Each of a quadcopter's four motors needs an arm that can be replaced after a crash. Measured along the arm from the frame's centre, M3 screws clamp it between two plates at 21.6 and 42 mm, an M2 board screw passes at 14.1 mm, and the motor's axis is at 147 mm. The motor has M3 screws, 16 to 19 mm between opposite ones and at 45° to the arm, and a 7 mm shaft clip. Neighbouring arms lie at 90° on both sides. Along one of the two bisectors between them, a 16 mm wide passage for leads must stay open from 11 mm outward. A 5 mm post stands 11.2 mm off its axis.

The motor lifts 20 N and may rise 3 mm; a knock adds 100 N sideways. One part has to serve all four corners, two of them mirrored: 40,000 a year, for use outdoors.

Stiffness for little mass calls for carbon-epoxy, routed from 4 mm sheet with fibres along the arm; phenolic laminate would do only for a fit check. At 16 mm wide, 0.7 mm clear of the post, the 105 mm beyond the outer screw bends 20 × 105³ / (3 × 50,000 × 85.3) = 1.8 mm. In 3 mm sheet it would be 4.3 mm.

The root is solid and mitred at 45° to each side, so it butts on its neighbours and they share a side knock. Its two closed 3.1 mm clamp holes have lead-ins on both faces, because the mirrored corners use the same arm turned over. A rounded bite in one flank keeps the lead passage open.

The motor pad has a 15 mm radius, which leaves 3.9 mm outside the four radial screw slots. Its centre hole is 8 mm, to clear the clip. A hook runs out from one side of the pad.

CAD program (build123d, mm):

```python
"""Arm."""

import math
from build123d import *

ARM_T = 4
M3_CLOSE, M3_CLEAR, M2_CLEAR = 3.1, 3.2, 2.2
LEAD_IN = 0.3
STACK = 30.5  # standard 30.5 x 30.5 M3 board stack
SMALL_STACK = 20  # standard 20 x 20 M2 board stack
EAR_REACH = 42  # centre to the outer arm screw
ARM_ANGLE = 45
STACK_REACH, SMALL_STACK_REACH = (math.hypot(pitch, pitch) / 2 for pitch in (STACK, SMALL_STACK))
DIAGONAL = 294
REACH = DIAGONAL / 2
ARM_W = 16
ROOT_TIP_R = 0.8  # the solid, mitred roots butt on each other, so a knock on one arm is borne by its neighbours too
MOTOR_PAD_R = 15
MOTOR_BORE = 8
MOTOR_PATTERN = (16, 19)  # standard 16 x 16 to 19 mm M3 motor base, between opposite screws
FLARE_R = 50
HOOK_TIP = (21, -12.8)  # from the motor axis
HOOK_TIP_R = 0.5
HOOK_ROOT_ANGLE = -24
HOOK_THROAT_R = 9
HOOK_BACK_R, HOOK_BACK_START, HOOK_BLEND_R = 48, -18.5, 25
BAY_Y, BAY_W, BAY_R = 11, 16, 4  # room for leads ahead of and behind the stack, in the arm roots too


def polar(radius, angle, about=(0, 0)):
    return (about[0] + radius * math.cos(math.radians(angle)), about[1] + radius * math.sin(math.radians(angle)))


def lead_bay(turn):
    """The bay for leads, which opens toward +y before it is turned."""
    with BuildSketch() as bay, Locations(Rot(0, 0, turn)), Locations((0, BAY_Y + BAY_W / 2)):
        RectangleRounded(BAY_W, BAY_W, BAY_R)
    return bay.sketch


def screw_hole(diameter):
    """A through hole with a lead-in at the place in hand."""
    CounterSinkHole(diameter / 2, diameter / 2 + LEAD_IN, counter_sink_angle=90)


UNDERSIDE = Rot(0, 180, 0)

motor, half = (REACH, 0), ARM_W / 2
flare = (REACH - math.sqrt(MOTOR_PAD_R**2 - half**2), half)
throat = polar(MOTOR_PAD_R, HOOK_ROOT_ANGLE, motor)
tip = (REACH + HOOK_TIP[0], HOOK_TIP[1])
back = (REACH + HOOK_BACK_START, -half)
with BuildPart() as arm:
    with BuildSketch() as outline:
        with BuildLine():
            Polyline(flare, (half, half), (0, 0), (half, -half), back)
            RadiusArc(back, tip, -HOOK_BACK_R)
            Line(tip, throat)
            ThreePointArc(throat, polar(MOTOR_PAD_R, 90, motor), flare)
        make_face()
        for corner, radius in ((flare, FLARE_R), (back, HOOK_BLEND_R), (throat, HOOK_THROAT_R), (tip, HOOK_TIP_R)):
            fillet(outline.vertices().sort_by_distance((*corner, 0))[0], radius)
        add(lead_bay(-ARM_ANGLE), mode=Mode.SUBTRACT)
        fillet(outline.vertices().group_by(Axis.X)[0], ROOT_TIP_R)
    extrude(amount=ARM_T, dir=(0, 0, 1))
    with BuildSketch(), Locations(motor):
        Circle(MOTOR_BORE / 2)
        with PolarLocations(sum(MOTOR_PATTERN) / 4, 4, start_angle=ARM_ANGLE):
            SlotCenterToCenter((MOTOR_PATTERN[1] - MOTOR_PATTERN[0]) / 2, M3_CLEAR)
    extrude(amount=ARM_T, mode=Mode.SUBTRACT)
    with Locations((STACK_REACH, 0), (EAR_REACH, 0)), Locations(UNDERSIDE, Pos(0, 0, ARM_T)):
        screw_hole(M3_CLOSE)
    with Locations((SMALL_STACK_REACH, 0)):
        Hole(M2_CLEAR / 2)

result = arm.part
```
